- Job: cover the upright gearmotor beside a driven pallet lane, against knocks and cardboard dust. Separate plates close both ends.
- Datum: the lane rail's inner face, outward positive, and the floor.
- Motor: 142 mm across, its axis 137 mm out, its top 530 mm high. Its terminal box reaches 245 mm out.
- Cable: leaves upward 225 mm out and 395 mm high, then has to turn down again under the cover.
- Support: a bracket with its top face 533 mm high and two M6 threads, 240 mm out and 30 mm either side of its middle.
- Along the lane the motor stands 26 mm to one side of that middle on one lane, and 65 mm to the other side on the other. The same cover should suit both.
- The lane's own cover, below, is 322 mm high.
- The 0.37 kW motor must shed its heat. Its fan draws air in at the top end, which is 128 mm across. 80 a year.

One U of 2 mm S235, laser-cut and folded twice, does this without a tool. It is 349 mm wide, 220 mm high and 580 mm long, open below.

The top rests on the bracket, raised by 30 mm for the motor's air, so its underside is at 563 mm and clears the motor by 33 mm. The wall toward the lane clears the motor by 7 mm. The other wall stands 405 mm out, which leaves the cable room to rise from its gland and turn down.

The length is symmetrical about the bracket. With the motor 65 mm off the middle there is still about 150 mm beyond it, so one hood fits both lanes.

Two slots of 180 × 30 mm in the lane-side wall and the open underside let air through. Over its inlet the fan needs about a quarter of the 128 mm, or 32 mm. On a bracket 533 mm high the closed top would leave 3 mm and choke it. So the bracket's designer is asked to raise its top face by 30 mm to 563 mm, and the end plates' designer to make them 220 mm high instead of 190 mm. The top stays closed but for its two 6.6 mm screw holes, so dust doesn't fall on the motor. The ends are welded in before powder coating.

The model, in CadQuery:

```python
"""Drive hood. X = 0 is the lane rail's inner face, and outward is -X; Y = 0 is the bracket's middle, and Z = 0 the floor."""

import cadquery as cq

CLEAR = {3: 3.4, 4: 4.5, 5: 5.5, 6: 6.6, 8: 9, 10: 11, 12: 13.5, 16: 17.5, 20: 22, 24: 26}  # ISO 273, medium

HOOD_X = (-405, -58)
HOOD_HALF = 290
HOOD_Z = (345, 564)  # leaves 33 over the motor, whose fan needs 32
HOOD_POST, HOOD_BOLTS = (-285, 0, HOOD_Z[1] + 1), [(45, y) for y in (-30, 30)]


def hood(x, y, z, t=2):
    """Sheet of thickness t, bent over Y. x and z give the middle of the sheet; each bend has an inner radius of 1.5 t."""

    def body(grow, radius):
        return (
            cq.Workplane("XY", origin=((x[0] + x[1]) / 2, (y[0] + y[1]) / 2, z[0]))
            .box(x[1] - x[0] + 2 * grow, y[1] - y[0], z[1] - z[0] + grow, centered=(True, True, False))
            .edges("|Y and >Z")
            .fillet(radius)
        )

    return body(t / 2, 2.5 * t).cut(body(-t / 2, 1.5 * t))


windows = (
    cq.Workplane("YZ", origin=(HOOD_X[1] - 5, 0, HOOD_Z[0] + 65))
    .pushPoints([(y, 0) for y in (-130, 130)])
    .rect(180, 30)
    .extrude(10)
    .edges("|X")
    .fillet(8)
)

cover = hood(HOOD_X, (-HOOD_HALF, HOOD_HALF), HOOD_Z).cut(windows)
bolt_holes = (
    cq.Workplane("XY", origin=HOOD_POST)
    .pushPoints(HOOD_BOLTS)
    .circle(CLEAR[6] / 2)
    .extrude(-2)
)

result = cover.cut(bolt_holes)
```
